Plate between the inlet throat and the valve chamber of a suction pool cleaner. It guides water to a swinging flapper and keeps the flapper in place.

- Datum: the foot's vertical axis at floor level; x to the rear, z up.
- Flapper: pivots on a line along y at x = -83.4, z = 114.4; its tip sweeps an 81 mm radius. It must not drop out of its notch, and must start beating unaided.
- Above: ledges along both sides, 44 mm apart, in a plane rising rearward at 45° through x = -15.6, z = 46.6. The hood's walls are about 50 mm apart.
- Below: a throat, 40 × 36 mm, centred on x = -14.
- Fixing point: a boss facing down at x = 15, z = 70, with a 2.8 mm pilot for a 3.5 mm screw.
- Debris that covers the plate puts 0.3 bar across it, about 85 N upward.
- Stones of 15 mm pass. Owners remove it to reach the flapper.

Suction pushes this plate up, so I let the ledges carry it and use the single screw only to keep it there. A 2 mm ABS plate lies against the 45° ledges, with a flat toe at the front and a flat ear at the rear for the screw. It has 0.25 mm of play to the hood.

The window is 33 mm wide and runs from x = -33 to -4, which is 41 mm along the slope. Its sides lie only about 5.5 mm inside the ledges, so beside it little of the plate hangs free under the 85 N. Behind it the boss backs the ear. In front the toe spans the 38 mm between the rails: about 20 N on a strip 10 mm wide and 2 mm thick bends it to 14 MPa, and ABS yields near 40 MPa. Its middle sits 4 mm to the lower side of the centreline. The uneven flow should tip the flapper off centre and start the beat; that needs a test.

Two rails at y = ±19 end in arcs of 81.8 mm radius about the pivot, 0.8 mm clear of the flapper's tip. A flapper that lies on them is 14.2 mm from the plate's upper face at the centreline, but there the window is open. The window's rear edge, 96 mm below the pivot along the tubes and 16.8 mm off the centreline, stays √(96² + 16.8²) − 81.8 = 15.7 mm from the tip, so a 15 mm stone passes. All of it draws straight up and down, so a two-plate injection mould without slides makes it.

The model, in CadQuery:

```python
"""Baffle plate."""

import math
import cadquery as cq

SLOPE, AXIS_Z = 45, 31
WALL = 2.5
FIT_DRAFT = 0.6
PLAY = 0.25
PIVOT = 118
FLAPPER_LENGTH = 81
SAND_PLAY = 0.8
CREASE = 35
BELLY, CORNER_R = 1, 4
TONGUE_LENGTH = 13
TONGUE_CROWN_LENGTH = 6
LAP_HALF, LAP_FLARE, LAP_CROWN, LAP_CROWN_R = 24, 0.8, 51.8, 47
HOOD_ROWS = [(CREASE, -47, 54.5, 26, 52), (27, -47, 55.5, 27, 48), (15, -47, 52.5, 28.4, 44), (0, -47, 46, 30.2, 41),
             (-18, -47, 37.8, 32.4, 40), (-38, -47, 28.7, 34.8, 40)]
FLANGE_R = 61
FLANGE_UNDER = 26
BROW_HALF = 35.5
SCREW_HOLE_D = 3.9
BAFFLE_TOP = CREASE - TONGUE_LENGTH
BAFFLE_THICK, BAFFLE_TOE_X, BAFFLE_SCREW_X = 2, -43, 15
BAFFLE_EAR_Z = 70
BAFFLE_WINDOW_X, BAFFLE_WINDOW_WIDTH = (-33, -4), 33
RAIL_Y, RAIL_SPAN = 19, 20


def sin(angle):
    return math.sin(math.radians(angle))


def cos(angle):
    return math.cos(math.radians(angle))


def tan(angle):
    return math.tan(math.radians(angle))


TUBE_AXIS = cq.Plane(origin=(0, 0, AXIS_Z), xDir=(sin(SLOPE), 0, cos(SLOPE)), normal=(-cos(SLOPE), 0, sin(SLOPE)))


def spot(across, along, y=0):
    """A place on the tube axis, in the product's frame."""
    return TUBE_AXIS.toWorldCoords((across, y, along))


def chamber_section(along, under, crown, half, radius, corner=CORNER_R):
    """Across the valve chamber: flat sides, a crowned back and a slightly crowned underside."""
    shoulder = crown - radius + math.sqrt(radius ** 2 - half ** 2)
    wire = (
        cq.Workplane("XY")
        .moveTo(under + BELLY, -half)
        .lineTo(shoulder, -half)
        .threePointArc((crown, 0), (shoulder, half))
        .lineTo(under + BELLY, half)
        .threePointArc((under, 0), (under + BELLY, -half))
        .close()
        .val()
    )
    wire = wire.fillet2D(corner, wire.Vertices())
    return wire.moved(TUBE_AXIS.location * cq.Location(cq.Vector(0, 0, along)))


def mouth_section(along, under, crown, half, radius, flare=0):
    """Across the chamber's mouth: a flat underside, a crowned back, and sides that open by `flare` toward the underside."""
    shoulder = crown - radius + math.sqrt(radius ** 2 - half ** 2)
    low, high = half - under * tan(flare), half - shoulder * tan(flare)
    return (
        cq.Workplane(TUBE_AXIS)
        .workplane(offset=along)
        .moveTo(shoulder, -high)
        .threePointArc((crown, 0), (shoulder, high))
        .lineTo(under, low)
        .lineTo(under, -low)
        .close()
    )


def lap_section(along, inset=0):
    """The hood's socket for the body's tongue. It is parallel along the tubes, and its flare gives the hood's core draft."""
    return mouth_section(along, HOOD_ROWS[0][1], LAP_CROWN - inset, LAP_HALF - inset, LAP_CROWN_R - inset, LAP_FLARE)


def hood_room(play=0):
    """The hood's hollow, open through the flange; with play, the room that the baffle may take."""
    wall = WALL + play
    sections = [chamber_section(along, under, crown - wall - 0.2, half - wall, radius - wall, CORNER_R - wall)
                for along, under, crown, half, radius in HOOD_ROWS]
    room = cq.Workplane(obj=cq.Solid.makeLoft(sections))
    room = room.cut(
        cq.Workplane(TUBE_AXIS)
        .workplane(offset=CREASE - TONGUE_CROWN_LENGTH)
        .rect(4 * FLANGE_R, 4 * FLANGE_R)
        .extrude(TONGUE_LENGTH)
    )
    for way in (1, -1):
        land = [(x, way * (LAP_HALF - play - x * tan(LAP_FLARE))) for x in (-FLANGE_R, FLANGE_R)]
        room = room.cut(
            cq.Workplane(TUBE_AXIS)
            .workplane(offset=BAFFLE_TOP)
            .polyline(land + [(FLANGE_R, way * BROW_HALF), (-FLANGE_R, way * BROW_HALF)])
            .close()
            .extrude(TONGUE_LENGTH)
        )
    return room.union(lap_section(CREASE, play).extrude(-TONGUE_CROWN_LENGTH))


def baffle_profile():
    """(x, z) of the baffle's upper and lower face: toe, slope under the flapper, ear."""
    def at_height(along, z):
        return (spot(0, along).x + (z - spot(0, along).z) * tan(SLOPE), z)

    ear_end, toe_top = FLANGE_R, FLANGE_UNDER + BAFFLE_THICK
    under, ear_under = BAFFLE_TOP - BAFFLE_THICK, BAFFLE_EAR_Z - BAFFLE_THICK
    upper = [(BAFFLE_TOE_X, toe_top), at_height(BAFFLE_TOP, toe_top), at_height(BAFFLE_TOP, BAFFLE_EAR_Z), (ear_end, BAFFLE_EAR_Z)]
    lower = [(BAFFLE_TOE_X, FLANGE_UNDER), at_height(under, FLANGE_UNDER), at_height(under, ear_under), (ear_end, ear_under)]
    return upper, lower


# its offset window is meant to start the beat; two rails keep the flapper in the notch, 14 mm or more off the plate
upper, lower = baffle_profile()
reach = FLAPPER_LENGTH + SAND_PLAY
front, middle, back = [spot(x, PIVOT - math.sqrt(reach ** 2 - x ** 2)) for x in (-RAIL_SPAN, 0, RAIL_SPAN)]
sunk = spot(0, BAFFLE_TOP - 1)
roots = [(x, sunk.z + (x - sunk.x) / tan(SLOPE)) for x in (back.x + 0.3, front.x - 0.3)]

baffle = (
    cq.Workplane("XZ")
    .polyline(upper + lower[::-1])
    .close()
    .extrude(FLANGE_R, both=True)
    .intersect(hood_room(PLAY))
)

window = (
    cq.Sketch()
    .rect(BAFFLE_WINDOW_X[1] - BAFFLE_WINDOW_X[0], BAFFLE_WINDOW_WIDTH)
    .vertices()
    .fillet(5)
)
baffle = baffle.cut(
    cq.Workplane("XY", origin=(sum(BAFFLE_WINDOW_X) / 2, 0, FLANGE_UNDER))
    .placeSketch(window)
    .extrude(BAFFLE_EAR_Z - FLANGE_UNDER, taper=-FIT_DRAFT)
)
baffle = baffle.cut(
    cq.Workplane("XY", origin=(BAFFLE_SCREW_X, 0, BAFFLE_EAR_Z))
    .circle(SCREW_HOLE_D / 2)
    .extrude(-BAFFLE_THICK)
)

for y in (-RAIL_Y, RAIL_Y):
    rail = (
        cq.Workplane("XZ", origin=(0, y, 0))
        .moveTo(front.x, front.z)
        .threePointArc((middle.x, middle.z), (back.x, back.z))
        .lineTo(*roots[0])
        .lineTo(*roots[1])
        .close()
        .extrude(WALL, both=True)
    )
    draft = (
        cq.Workplane("YZ")
        .polyline([(y - 1.55, FLANGE_UNDER), (y + 1.55, FLANGE_UNDER), (y + 0.95, back.z + 1), (y - 0.95, back.z + 1)])
        .close()
        .extrude(FLANGE_R, both=True)
    )
    baffle = baffle.union(rail.intersect(draft))

result = baffle
```
